Air creeping under the edge of the weighing pan disturbs a reading of 0.01 mg. I want a loose ring on the chamber floor that shields that edge.

Take the floor's top face and the pan's axis as zero. The pan is 80 mm across, and its edge hangs 8 mm above the floor. It sinks up to 1.5 mm when somebody leans on its middle, and it must not touch the ring while it weighs. A ridge on the floor, 121.4 mm in outside diameter and 1.2 mm high, is there to centre the ring. The floor is flat, painted metal, 180 mm wide and wired to ground; the ring must share that ground, because dry powders carry static.

Users lift the ring out without tools and wipe it with water, detergent or ethanol. It carries no load. Plan for 3,000 a year.

The ring must be metal to lead static away, and it has a hollow, sloping section. At 3,000 a year that suits a die casting in A380, with walls of about 2 mm. It is painted against cleaning liquids, except on its seat, which stays bare to touch the grounded floor. The floor's own paint must leave a bare band under that seat, from the ridge out to a diameter of 129 mm; otherwise it insulates the ring.

It stands 8.5 mm high, so its top overlaps the pan's edge by 0.5 mm and air cannot blow straight over the ring and under the pan. The bore is 84.6 mm at its narrowest, 2.3 mm clear of the pan on each side. The ring can shift about 0.4 mm on its ridge, which still leaves about 1.9 mm.

The outside diameter is 127 mm, so the foot of the wall fits round the ridge. From there the outside slopes up to the flat top. Wall and top are closed all round, so that no air passes through the ring and under the pan. Seven curved slots in the top would open about 1,060 mm² into the hollow, whose inner lip ends 4 mm above the floor.

The foot has no notches for a fingernail either. One 20 mm wide and 2.4 mm high would leave a slit 1.2 mm high above the ridge. Even if it stopped at a radius of 61 mm, it would leave a gap of about 0.25 mm there, or 0.5 mm when the ring has shifted. Instead, users first lift the pan off, then hook their fingernails under the inner lip and lift the ring out.

The part in FreeCAD (millimetres):

```python
"""Wind ring."""

import math

import FreeCAD as App
import Part
from FreeCAD import Vector

PLATE_Z = 98
RING_D, RING_Z = 127, 106.5


def outline(*points):
    """A face in the XZ plane from corners (u, v) and rounded corners (u, v, r)."""
    corners = [Vector(q[0], 0, q[1]) for q in points]
    count = len(corners)
    starts, ends, arcs = [], [], []
    for k, q in enumerate(points):
        corner = start = end = corners[k]
        if len(q) == 3:
            back = (corners[k - 1] - corner).normalize()
            ahead = (corners[(k + 1) % count] - corner).normalize()
            half = back.getAngle(ahead) / 2
            start = corner + back * (q[2] / math.tan(half))
            end = corner + ahead * (q[2] / math.tan(half))
            middle = corner + (back + ahead).normalize() * (q[2] / math.sin(half) - q[2])
            arcs.append(Part.Arc(start, middle, end).toShape())
        else:
            arcs.append(None)
        starts.append(start)
        ends.append(end)
    edges = []
    for k in range(count):
        if arcs[k]:
            edges.append(arcs[k])
        edges.append(Part.LineSegment(ends[k], starts[(k + 1) % count]).toShape())
    return Part.Face(Part.Wire(edges))


r, h = RING_D / 2, RING_Z - PLATE_Z
profile = outline((r, 0), (r, 2), (r - 7.5, h, 3), (42.6, h, 1), (42.3, h - 4.5), (44, h - 4.5), (44.2, h - 1.8), (r - 8.3, h - 1.8, 1.2), (r - 2, 0.8), (r - 1.9, 0))
# closed all round: any slot or notch would let air under the pan
result = profile.revolve(Vector(0, 0, 0), Vector(0, 0, 1), 360)
Part.show(result)
```
